- Feeds two hydraulic valve stacks in a flooded robot. One block stands on the left, one on the right, and they should be interchangeable.
- Valve faces: ISO 4401-03, two side by side, each valve 46 mm wide.
- Shelf: two M8 bolts from below, 10 and 38 mm from the block's middle toward the robot's centre line.
- Height: 231 mm from shelf to cover; the valves take 140 of it.
- Pressure and tank tubes: G 1/2, on the face toward the robot's middle.
- Work lines: G 3/8, two per valve. One valve's leave to the front, the other's to the rear.
- 180 bar; up to 25 l/min through one valve.
- 80 a year, two per robot.

I mill the block from S235, 80 × 104 × 88 mm, and drill all its ways. Steel holds the valves' M5 threads well at 180 bar, and 88 mm leaves 3 mm under the cover.

The two valve faces lie 48 mm apart, so the 46 mm valves clear each other by 2. Two 12 mm galleries run the whole length, 70 mm below the top. Slanted 7 mm holes lead down to them from each pressure and tank port.

The work ports leave 14 and 50 mm below the top. At 36 mm apart, one above the other, there is room to turn a spanner on each fitting. At 25 l/min the 7 mm holes run at 11 m/s, which is fast, but only over a few centimetres.

To serve both sides, the galleries are threaded at both ends and the outer ends plugged. The bottom has four M8 threads, of which each side uses two.

The part in build123d (millimetres):

```python
"""Manifold."""

import math
from build123d import *

X, Y, Z = Vector(1, 0, 0), Vector(0, 1, 0), Vector(0, 0, 1)
SIDES = (-1, 1)  # left, right
UP = (Align.CENTER, Align.CENTER, Align.MIN)
PITCH = {3: 0.5, 4: 0.7, 5: 0.8, 6: 1, 8: 1.25, 10: 1.5, 12: 1.75, 16: 2}  # ISO coarse threads
G14, G38, G12, G34 = (13.157, 1.337), (16.662, 1.337), (20.955, 1.814), (26.441, 1.814)  # ISO 228 pipe threads: diameter, pitch
STUD_L = {G14: 12, G38: 12, G12: 14, G34: 16}  # ISO 1179


def hole(at, along, d, depth, **more):
    """A drilled hole; more: tap, pitch, tap_depth, ream, countersink, flat (its bottom)."""
    return dict(at=Vector(at), along=Vector(along), d=d, depth=depth, **more)


def tapped(at, along, size, length, through=False):
    """A thread of that length, metric (its size) or fine (diameter, pitch), and the core hole under it."""
    d, pitch = size if isinstance(size, tuple) else (size, PITCH[size])
    core, deep = round((d - pitch) * 20) / 20, length + 2 * pitch * through
    return hole(at, along, core, round(deep + 1.6 * pitch + 0.3 * core, 1), tap=d, pitch=pitch, tap_depth=deep)


def port(at, along, size):
    """An ISO 1179-1 port in a milled face."""
    return tapped(at, along, size, STUD_L[size] + math.ceil(15 * size[1]) / 10)


MANIFOLD = (80, 104, 88)
STATION = 24
VALVE_BOLTS = [(-21.5, -15.5), (19, -16.25), (19, 16.25), (-21.5, 15.5)]  # ISO 4401-03
VALVE_PORTS = {"P": (0, -10.4), "A": (-8.75, 0), "T": (0, 10.4), "B": (8.75, 0)}  # ISO 4401-03: clockwise, seen from above
WORK_DEPTHS = (14, 50)
GALLERIES = {"P": 20, "T": -20}
GALLERY_DEEP = 70
MANIFOLD_SCREWS = (10, 38)  # from its middle toward the robot's


def manifold_holes():
    w, long, h = MANIFOLD
    holes = [tapped((0, s * y, 0), Z, 8, 12) for s in SIDES for y in MANIFOLD_SCREWS]
    for x in GALLERIES.values():
        for s in SIDES:
            holes += [hole((x, s * long / 2, h - GALLERY_DEEP), -s * Y, 12, long / 2 + 5), port((x, s * long / 2, h - GALLERY_DEEP), -s * Y, G12)]
    for place in SIDES:
        y0, way = place * STATION, -place
        holes += [tapped((x, y0 + y, h), -Z, 5, 10) for x, y in VALVE_BOLTS]
        for name, x in GALLERIES.items():
            slant = Vector(x, 0, -GALLERY_DEEP)
            holes.append(hole(Vector(0, y0 + VALVE_PORTS[name][1], h) - slant.normalized(), slant.normalized(), 7, round(slant.length) + 1))
        for reach, deep in zip((1, -1), WORK_DEPTHS):
            x = way * reach * VALVE_PORTS["B"][0]
            holes += [hole((x, y0, h), -Z, 7, deep + 6), hole((way * w / 2, y0, h - deep), -way * X, 8, w / 2 - way * x + 6), port((way * w / 2, y0, h - deep), -way * X, G38)]
    return holes


def on(at, axis=Z, x=None):
    """A place with its z along axis."""
    return Location(Plane(Vector(at), x_dir=x or (Z if abs(Vector(axis).normalized().X) > 0.9 else X), z_dir=axis))


def outline(points, radius=0):
    with BuildSketch() as sketch:
        area = sum(a[0] * b[1] - a[1] * b[0] for a, b in zip(points, [*points[1:], points[0]]))
        Polygon(*(points if area > 0 else points[::-1]), align=None)
        if radius:
            fillet(sketch.vertices(), radius)
    return sketch.sketch


def spun(section):
    """A section (r, z) revolved about z."""
    with BuildPart() as body:
        with BuildSketch(Plane.XZ):
            add(outline(section))
        revolve(axis=Axis.Z)
    return body.part


def bores(holes):
    """What the drills, reamers, countersinks and taps take away."""
    cutters = []
    for h in holes:
        r = h.get("ream", h["d"]) / 2
        section = [(0, -h["depth"]), (r, (0 if "flat" in h else 0.6 * r) - h["depth"])]
        if "tap" in h:
            end = min(h["tap_depth"], h["depth"] - 0.6 * r - 0.01)
            section += [(r, -end), (h["tap"] / 2, -end)]
            r = h["tap"] / 2
        if "countersink" in h:
            section += [(r, r - h["countersink"] / 2)]
            r = h["countersink"] / 2
        cutters.append(spun(section + [(r, 0), (0, 0)]).solid().moved(on(h["at"], -h["along"])))
    return cutters


def drill(holes):
    for cutter in bores(holes):
        add(cutter, mode=Mode.SUBTRACT)


with BuildPart() as block:
    Box(*MANIFOLD, align=UP)
    drill(manifold_holes())

result = block.part
```
